We need the first gear of a small reduction, fixed on a motor shaft of 1.5 mm that ends 3.3 mm above the motor's mounting face. The motor gives 17 mN·m at most and runs up to 19,800 rpm in both directions.

The gear drives a hardenable-steel wheel with 49 teeth, module 0.3, 20° pressure angle and a profile shift of −0.82. The centres are 8.6 mm apart, and the reduction must lie between 5.3 and 5.6. The wheel's teeth stand from 2.0 to 3.0 mm above the mounting face. The motor's nose, 5 mm across, rises 1 mm above that face; a roof lies at 3.6 mm, and the room round the gear is 4.1 mm across. It runs greased, in a closed box. 20,000 a year.

A ratio of about 5.4 on a 49-tooth wheel means 9 teeth. The load is small: 17 mN·m at 1.35 mm radius is 12.6 N. Brass is enough for that, and it turns, reams and hobs quickly.

Nine teeth would be undercut without a profile shift of at least 0.47, so I use +0.5. That makes the tips almost pointed, about 0.02 mm wide, so the outside is turned down to 3.48 mm, which leaves a land of 0.13 mm.

The bore is 0.02 mm smaller than the shaft for a press fit, with a small chamfer at each end. Under the teeth 0.38 mm of wall remains. The gear is 2 mm long, from 1.3 to 3.3 mm above the mounting face, so it clears the nose and covers the wheel's whole face.

The part in FreeCAD (millimetres):

```python
"""Motor pinion. z = 0 is its lower end, 1.3 mm above the motor's mounting face."""

from math import acos, cos, radians, sin, tan

import FreeCAD as App
import Part
from FreeCAD import Vector

PRESSURE_ANGLE = 20


class Gear:
    def __init__(self, module, teeth, shift, topping=0, thinner=0.02):
        self.module = module
        self.teeth = teeth
        self.shift = shift
        self.topping = topping
        self.thinner = thinner


MOTOR_PINION = Gear(0.3, 9, 0.5, 0.2)


def tip_d(gear):
    return gear.module * (gear.teeth + 2 + 2 * (gear.shift - gear.topping))


def root_d(gear):
    return gear.module * (gear.teeth - 2.5 + 2 * gear.shift)


MOTOR_PINION_Z = (26.7, 28.7)  # from, to, on a scale that has the motor's mounting face at 25.4
METAL_PRESS = 0.02
EDGE = 0.15  # what the chamfers add to the bore's diameter; each is 0.075 x 0.075
MOTOR_SHAFT_D = 1.5


def span(heights):
    return heights[1] - heights[0]


def teeth(gear):
    """Involute teeth, the first on +X."""
    count, pitch_r = gear.teeth, gear.module * gear.teeth / 2
    base_r, root_r, tip_r = pitch_r * cos(radians(PRESSURE_ANGLE)), root_d(gear) / 2, tip_d(gear) / 2
    thickness = gear.module * (radians(90) + 2 * gear.shift * tan(radians(PRESSURE_ANGLE))) - gear.thinner

    def involute(r):
        pressure = acos(min(base_r / r, 1))
        return tan(pressure) - pressure

    def point(r, side, tooth=0):
        turn = radians(360 * tooth / count) + side * (thickness / (2 * pitch_r) + involute(pitch_r) - involute(r))
        return Vector(r * cos(turn), r * sin(turn), 0)

    foot_r = max(base_r, root_r)

    def flank(side, tooth):
        edges = []
        if foot_r > root_r:
            edges.append(Part.LineSegment(point(root_r, side, tooth), point(foot_r, side, tooth)).toShape())
        curve = Part.BSplineCurve()
        curve.interpolate([point(foot_r + (tip_r - foot_r) * k / 4, side, tooth) for k in range(5)])
        edges.append(curve.toShape())
        return edges

    outline = []
    for k in range(count):
        outline += flank(-1, k)
        outline.append(Part.Arc(point(tip_r, -1, k), point(tip_r, 0, k), point(tip_r, 1, k)).toShape())
        outline += flank(1, k)[::-1]
        outline.append(Part.Arc(point(root_r, 1, k), point(root_r, 0, k + 0.5), point(root_r, -1, k + 1)).toShape())
    return Part.Face(Part.Wire(outline))


def turned(*corners):
    """A round piece, from the (diameter, z) corners of half its section."""
    points = [Vector(d / 2, 0, z) for d, z in corners]
    section = Part.Face(Part.makePolygon(points + points[:1]))
    return section.revolve(Vector(0, 0, 0), Vector(0, 0, 1), 360)


gear = MOTOR_PINION
heights = MOTOR_PINION_Z
bore = MOTOR_SHAFT_D - METAL_PRESS

length = span(heights)
piece = teeth(gear).extrude(Vector(0, 0, length))
piece = piece.cut(turned((0, 0), (bore + EDGE, 0), (bore, EDGE / 2), (bore, length - EDGE / 2), (bore + EDGE, length), (0, length)))

result = piece
Part.show(result)
```
